Inside a moulded mist box, a grid that carries washable filter pads must rest at one level, laid in loose from above. We need a support for each of its two ends, 400 a year. The box's side walls are 592 apart, and 246 of their length is free between a partition and the rear wall, whose corner is rounded to 12. The grid is 584 long and 230 wide, flat underneath at its ends; flanges 15 deep hang from its long edges and start 26 from each side wall. Soaked pads put up to 80 N on each support. The air is wet all day, and the wall should not be pierced.

Each end of the grid needs a flat shelf that can be bonded to the wall, and a standard angle is exactly that. I saw it from pultruded GRP, 20 × 20 × 3: it can't rust, and it bonds well to a moulded wall.

The angle sits with its flat side up and the other leg hanging down the wall. The grid is 4 mm short of the wall, so it lies on 16 mm of shelf, and its flanges pass 6 mm inside the edge.

The length is 214, which stops 16 short of the partition and the rear wall and clears the rounded corner without trimming.

If all 80 N act at the shelf's edge, 17 mm out, the moment is 1.4 N·m and the stress about 4 MPa. The bond, 20 × 214, sees under 0.02 MPa in shear. Square cuts are the only machining, and both ends use the same piece.

The model, in build123d:

```python
"""Pad ledge, drawn upside down: z = 0 is the shelf's top, on which the grid lies, and x = 0 is the face on the wall."""

from build123d import *

THIN_WALL = 4  # laminate of the mist box
MIST_D = 350
MIST_R = 16
PARTITION_Y = 100
PAD_LEDGE = 20
PAD_LEDGE_T = 3
PAD_D = MIST_D - THIN_WALL - PARTITION_Y
length = PAD_D - 2 * MIST_R

with BuildPart() as ledge:
    with BuildSketch(Plane.XZ):
        Polygon((0, 0), (0, PAD_LEDGE), (PAD_LEDGE_T, PAD_LEDGE), (PAD_LEDGE_T, PAD_LEDGE_T), (PAD_LEDGE, PAD_LEDGE_T), (PAD_LEDGE, 0), align=None)
    extrude(amount=length / 2, both=True)

result = ledge.part
```
